The two halves of a gripper's palm are pulled shut by a cord; this spring opens them again and keeps the cord taut. It sits round the palm's hinge.

Along the hinge axis it has a room 10.1 mm long and 7.3 mm in diameter, with a 4 mm sleeve through the middle. Each half offers a seat for one leg, 7.5 mm long and 45° below that half's plane. One of the two is cut back to its outer 4 mm, to clear the other half's hub. The halves fold down from 20° to 64° each, so the legs close by 88° over the stroke.

We need at least 30 N mm with the hand open. Keep it under 70 N mm when shut, because it takes away from the grip. It should last 100,000 strokes in a dry room. Ten a year.

A torque that only about doubles over 88° calls for a soft spring, wound up well before the stroke starts. I coil 0.8 mm music wire on a mean diameter of 6 mm. That leaves 0.25 mm to the room's wall and 0.6 mm to the sleeve.

With 10.4 turns the rate is 206,000 × 0.8⁴ / (64 × 6 × 10.4) = 21 N mm a radian. Winding it up by 85° at the open end gives 31 N mm, and the stroke brings it to about 64 N mm. The bending stress is then 32 × 64 / (π × 0.8³) = 1270 MPa, or about 1400 MPa with the coil's curvature. That is high, so the life is to be tested.

A pitch of 0.83 mm keeps the coils just apart, and the body is 9.4 mm long. The straight legs are 7 mm, to lie in their seats.

The program draws the spring as fitted, with each half folded down by 30° and the coils already wound up by 85 + 20 = 105°. It must be coiled with 10.1 turns in the same length of body, so that its free legs stand 135° apart; the bending of the legs makes up the 10.4 turns in the rate. Coiled as drawn, it would hang slack with the hand open.

CAD program (CadQuery, mm):

```python
"""Return spring, drawn as fitted with each half of the palm folded down by 30 degrees, not as coiled. Z runs along the hinge."""

import cadquery as cq

FOLD = 30
SPRING_WIRE, SPRING_MEAN, SPRING_PITCH, SPRING_LEG = 0.8, 6, 0.83, 7  # music wire
SPRING_RAKE = 45
SPRING_TURNS = 10 + 2 * (FOLD + SPRING_RAKE) / 360


def spring_legs():
    """Where each leg ends, square to the radius at which it leaves the coils."""
    last = cq.Location((0, 0, SPRING_PITCH * SPRING_TURNS), (0, 0, 1), 360 * SPRING_TURNS)
    tip = last * cq.Location((SPRING_MEAN / 2, SPRING_LEG, 0))
    return cq.Vector(SPRING_MEAN / 2, -SPRING_LEG, 0), cq.Vector(*tip.toTuple()[0])


coils = cq.Wire.makeHelix(SPRING_PITCH, SPRING_PITCH * SPRING_TURNS, SPRING_MEAN / 2).Edges()[0]
first, last = spring_legs()
path = cq.Wire.assembleEdges(
    [
        cq.Edge.makeLine(first, coils.startPoint()),
        coils,
        cq.Edge.makeLine(coils.endPoint(), last),
    ]
)
spring = (
    cq.Workplane("XZ", origin=first.toTuple())
    .circle(SPRING_WIRE / 2)
    .sweep(path, transition="transformed")
)

result = spring
```
